A 100 A DC return enters a rectifier here and is shared among three diodes, whose 6 mm square tops lie 3.3 mm above a ceramic plate at x = 0, −16 and −32 mm, y = 37 mm, from the foot of this terminal's outer face, with y inward. On the way are a live plate 1 mm thick from y = 7.5 to 25 mm, a live strap 8 mm wide centred on x = 0 whose top is 4.3 mm up from y = 10 to 26 mm, and an earthed boss of 5 mm radius at x = 11, y = 23 mm; gel fills the gaps, which must be at least 1.5 mm. The tip, 49.8 mm up, takes soldered wire or an M4 screw, hard resin with its surface 18.8 mm up holds the part against a 40 N pull, handling before that must not load the diodes, and the yearly need is 50,000.

The return has to cross a live strap to reach its diodes, so the lug is a bridge bent from 1 mm copper in a progressive die and nickel plated.

A short heel is soldered to the ceramic and takes handling forces that would otherwise reach the diodes. From it the strip rises 2 mm clear of the live plate's edge and arches 2.3 mm above the strap. A 60° step then brings it down to the rail and gives with heat.

The shank is 18 mm wide. At y = 12 mm one side is cut back by 2 mm, because at full width the arch would all but touch the boss. The remaining 16 mm carries 100 A at 6.3 A/mm². The rail is 40 × 11 mm and covers all three diode tops; beyond the first it carries 82 A rms, 7.5 A/mm².

Above, an 8 mm blade has two 4.3 mm holes, and shoulders 3 mm under the resin's surface hold it.

The model, in CadQuery:

```python
"""Minus lug. Its heel stands on the ceramic; it arches over a phase strap to its rail on the three minus diodes."""

import cadquery as cq
from math import radians, tan

HEIGHT = 30
POCKET_L = 60
FLOOR = 3
SEAT_DEPTH = 0.5
LUG_W, LUG_T, LUG_OUT, CORNER_R = 8, 1, 25, 0.8  # a finger can bend a blade: the installer supports the cables
LUG_PITCH, OVER_ROWS = 16, 46
EYE_D, EYE_FROM_TIP, EYE_PITCH = 4.3, 6, 7.4
NOTCH_W, NOTCH_R = 4, 1.5  # a square vee with a round root
AC_SHANK, DC_SHANK, SHANK_COVER = 12, 18, 3  # the shoulders lock in the resin
BEND_R, STEP_ANGLE = 1, 60  # a step in each strap gives with heat
RAIL_W, RAIL_STEP, MINUS_FOOT, MINUS_WAIST = 11, 2, 5, 12
BOND_LINE = 0.1  # set by glass beads in the adhesive
BASE_T = 2
INSULATOR_T = 0.63
CHIP_T = 0.3
CATHODE_T = 0.5
ANODE_T = 1.5
MINUS_CHIP_Y = -14
RESIN_BELOW_RIM = 6
SEAT_Z = FLOOR - SEAT_DEPTH
BASE_Z = SEAT_Z + BOND_LINE
LAND_Z = BASE_Z + BASE_T + INSULATOR_T
RESIN_Z = HEIGHT - RESIN_BELOW_RIM
TIP_Z = HEIGHT + LUG_OUT
ROW_Y = OVER_ROWS / 2
LUG_H, SHANK_H, MID = TIP_Z - LAND_Z, RESIN_Z - SHANK_COVER - LAND_Z, LUG_T / 2
NOTCH_Z = LUG_H - EYE_FROM_TIP - EYE_PITCH / 2
STEP_H = LUG_T + CATHODE_T + CHIP_T + ANODE_T
STEP_L = STEP_H / tan(radians(STEP_ANGLE))
STRAP_Z, ARCH_Z = MID + STEP_H, MID + 2 * STEP_H
BLADE_X, PAD_X, FAR_X = LUG_W / 2, AC_SHANK / 2, 2 * LUG_PITCH
INNER_X = DC_SHANK - PAD_X
RAIL_Y = ROW_Y - MINUS_CHIP_Y - RAIL_W / 2
MINUS_TOE = RAIL_Y + RAIL_W
STEP_END = RAIL_Y - RAIL_STEP
STEP_START = STEP_END - STEP_L
MITRE = MID * tan(radians(STEP_ANGLE / 2))

# The two faces (y, z) of the bent strip, from heel to toe
UNDER = [(0, ARCH_Z), (0, 0), (MINUS_FOOT + MID, 0), (MINUS_FOOT + MID, ARCH_Z - MID),
         (STEP_START - MITRE, ARCH_Z - MID), (STEP_END - MITRE, STRAP_Z - MID), (MINUS_TOE, STRAP_Z - MID)]
OVER = [(LUG_T, ARCH_Z), (LUG_T, LUG_T), (MINUS_FOOT - MID, LUG_T), (MINUS_FOOT - MID, ARCH_Z + MID),
        (STEP_START + MITRE, ARCH_Z + MID), (STEP_END + MITRE, STRAP_Z + MID), (MINUS_TOE, STRAP_Z + MID)]
INSIDE_BENDS = OVER[1:3] + UNDER[3:5] + OVER[5:6]
OUTSIDE_BENDS = UNDER[1:3] + OVER[3:5] + UNDER[5:6]

# The edges (x, y) of its plan
LEFT = [(-INNER_X, 0), (-INNER_X, RAIL_Y), (-FAR_X - BLADE_X, RAIL_Y), (-FAR_X - BLADE_X, MINUS_TOE)]
RIGHT = [(PAD_X, 0), (PAD_X, MINUS_WAIST), (BLADE_X, MINUS_WAIST), (BLADE_X, MINUS_TOE)]


def upright_edge(shank_x, blade_x):
    """The corners (x, z) of a lug's edge, from its shoulder to its tip."""
    return [(shank_x, SHANK_H), (blade_x, SHANK_H), (blade_x, LUG_H)]


def notch(side):
    """The corners (x, z) of the vee in a blade's edge, between its eyes."""
    apex = BLADE_X - NOTCH_W / 2
    return [(side * (apex + abs(rise)), NOTCH_Z + side * rise) for rise in (0, -NOTCH_W, NOTCH_W)]


def round_bends(strip, bends, radius):
    """The strip with its edges at the given bends (y, z) rounded."""
    edges = [strip.edges("|X").edges(cq.selectors.NearestToPointSelector((0, y, z))).val() for y, z in bends]
    return strip.newObject(edges).fillet(radius)


# The bent strip, cut to its plan
strip = cq.Workplane("YZ").polyline(UNDER + OVER[::-1]).close().extrude(POCKET_L, both=True)
strip = round_bends(strip, INSIDE_BENDS, BEND_R)
strip = round_bends(strip, OUTSIDE_BENDS, BEND_R + LUG_T)
plan = (
    cq.Workplane("XY")
    .polyline(RIGHT + LEFT[::-1]).close()
    .extrude(LUG_H)
    .edges("|Z").edges("not <Y").fillet(CORNER_R)
)
strip = strip.intersect(plan)

# The shank and blade that stand on it
upright = (
    cq.Workplane("XZ")
    .polyline([(-INNER_X, ARCH_Z), (PAD_X, ARCH_Z)] + upright_edge(PAD_X, BLADE_X)
              + upright_edge(-INNER_X, -BLADE_X)[::-1]).close()
    .extrude(-LUG_T)
    .edges("|Y").edges("not <Z").fillet(CORNER_R)
)
for vee in (notch(-1), notch(1)):
    root_x, root_z = vee[0]
    upright = (
        upright.cut(cq.Workplane("XZ").polyline(vee).close().extrude(-LUG_T))
        .edges("|Y").edges(cq.selectors.NearestToPointSelector((root_x, MID, root_z)))
        .fillet(NOTCH_R)
    )
eyes = (
    cq.Workplane("XZ", origin=(0, 0, NOTCH_Z))
    .pushPoints([(0, -EYE_PITCH / 2), (0, EYE_PITCH / 2)])
    .circle(EYE_D / 2)
    .extrude(-LUG_T)
)

result = strip.union(upright.cut(eyes))
```
